A wet hand must screw this cover on and off a watertight junction box at 5 N m or less. Heights are from the shoulder on the box where the cover stops. The box's neck has an 87 x 1.5 thread, with 86.6 mm crests, up to about 6.4 mm; its flat rim lies at 8.5 mm, from 80 to 84.5 mm diameter. A greased silicone O-ring, 77 x 2.5 mm and 50 Shore A, travels with the cover and needs 20 to 25% squeeze on that rim. Wires need free height up to 18 mm, and the whole may rise to 32 mm. A 10 mm screwdriver must pass 52.5 mm from the axis. Salt air, -50 to +100 °C, 2 m of water; 50,000 a year.

BMC keeps its shape at 100 °C under the ring's steady load, and compression moulding forms the thread, so nothing is machined. The skirt is 93 mm across, which leaves 3 mm of wall outside the thread and clears the screwdriver.

The ring stretches over a 79 mm groove wall, which thins its cord to 2.47 mm; a depth of 1.9 mm then gives 23% squeeze when the skirt lands. The groove is 3.15 mm wide and about 80% full. Eight nibs leave 2.15 mm for the cord and so pinch it while the cover is off. They end 0.3 mm short of the rim. Groove and nibs lie inside the thread's minor diameter, so their part of the core can pull straight while the thread is unscrewed.

Three lobes stand about 2.5 mm out from the 82.5 mm grip. The ceiling is at 20.5 mm under a 5.5 mm top, 26 mm high in all.

The part in CadQuery (millimetres):

```python
"""Lid."""

from math import cos, pi, radians, sin, tan
import cadquery as cq

DRAFT = 1
SHOULDER_Z, RIM_Z = 37.5, 46
EDGE_R = 0.4
NECK_D = 87
NECK_PLAIN = 1.2
LID_D, SKIRT_H, SKIRT_R = 93, 13.5, 4.5
GRIP_D, GRIP_Z, GRIP_BLEND = 82.5, 23.5, 0.8
LOBES, LOBE_TIP, LOBE_R, LOBE_BLEND = 3, 43.7, 12, 18
CROWN_D, LID_H, CROWN_R, CROWN_SLOPE = 76, 26, 4, 25
LID_TOP, ROOM_D, ROOM_R, LID_LEAD = 5.5, 74, 3, 0.5
RING_BORE = 77
RING_STRETCH = 2
GROOVE_W = 3.15
GROOVE_DEPTH = 1.9
NIBS, NIB_L, NIB_OUT, NIB_H = 8, 5, 1, 1.6  # they pinch the ring in its groove
NECK_H = RIM_Z - SHOULDER_Z


def lean(height, angle=DRAFT):
    """How far a face at that angle runs out over that height."""
    return height * tan(radians(angle))


def turned(profile):
    """A closed XZ profile, revolved about Z."""
    return profile.revolve(360, (0, 0, 0), (0, 1, 0))


r, thread = LID_D / 2, NECK_D / 2
groove, ceiling, grip_h = (RING_BORE + RING_STRETCH) / 2, LID_H - LID_TOP, GRIP_Z - NECK_H

skirt = (
    cq.Sketch()
    .polygon([(0, 0), (r, 0), (r - lean(SKIRT_H), SKIRT_H), (0, SKIRT_H), (0, 0)])
    .vertices(">XY").fillet(SKIRT_R)
    .reset()
    .vertices(">X").fillet(EDGE_R)
    .reset()
)
lid = turned(cq.Workplane("XZ").placeSketch(skirt))

lobe_angles = [(2 * i + 1) * pi / LOBES for i in range(LOBES)]
grip = (
    cq.Sketch()
    .circle(GRIP_D / 2 + lean(grip_h))
    .push([((LOBE_TIP - LOBE_R) * cos(a), (LOBE_TIP - LOBE_R) * sin(a)) for a in lobe_angles])
    .circle(LOBE_R + lean(grip_h))
    .reset()
    .clean()
    .vertices().filter(lambda v: abs(v.Center().y) > 1).fillet(LOBE_BLEND)
    .reset()
)
lid = lid.union(
    cq.Workplane("XY", origin=(0, 0, NECK_H)).placeSketch(grip).extrude(grip_h, taper=DRAFT)
)


def at_grip_foot(edge):
    """Whether an edge lies where the grip meets the skirt, not on the skirt's round rim."""
    rim = edge.geomType() == "CIRCLE" and edge.radius() > GRIP_D / 2 + lean(grip_h)
    return SKIRT_H - 1 < edge.Center().z < SKIRT_H + 0.01 and not rim


lid = lid.edges().filter(at_grip_foot).fillet(GRIP_BLEND)
lid = lid.faces(">Z").edges().fillet(EDGE_R)

crown = turned(
    cq.Workplane("XZ")
    .polyline([
        (0, GRIP_Z), (CROWN_D / 2, GRIP_Z),
        (CROWN_D / 2 - lean(LID_H - GRIP_Z, CROWN_SLOPE), LID_H), (0, LID_H),
    ])
    .close()
).edges(">Z").fillet(CROWN_R)
lid = lid.union(crown)

# thread (plain, at its major diameter), ring groove and room
inside = turned(
    cq.Workplane("XZ")
    .polyline([
        (0, 0), (thread + LID_LEAD, 0), (thread, LID_LEAD), (thread, NECK_H - NECK_PLAIN),
        (groove + GROOVE_W, NECK_H), (groove + GROOVE_W, NECK_H + GROOVE_DEPTH),
        (groove, NECK_H + GROOVE_DEPTH), (groove, NECK_H), (ROOM_D / 2, NECK_H),
        (ROOM_D / 2 - lean(ceiling - NECK_H), ceiling), (0, ceiling),
    ])
    .close()
).edges(">Z").fillet(ROOM_R)
lid = lid.cut(inside)

nibs = (
    cq.Workplane("XY", origin=(0, 0, NECK_H + GROOVE_DEPTH))
    .polarArray(groove + GROOVE_W, 0, 360, NIBS)
    .slot2D(NIB_L, 2 * NIB_OUT, 90)
    .extrude(-NIB_H)
)
result = lid.union(nibs)
```
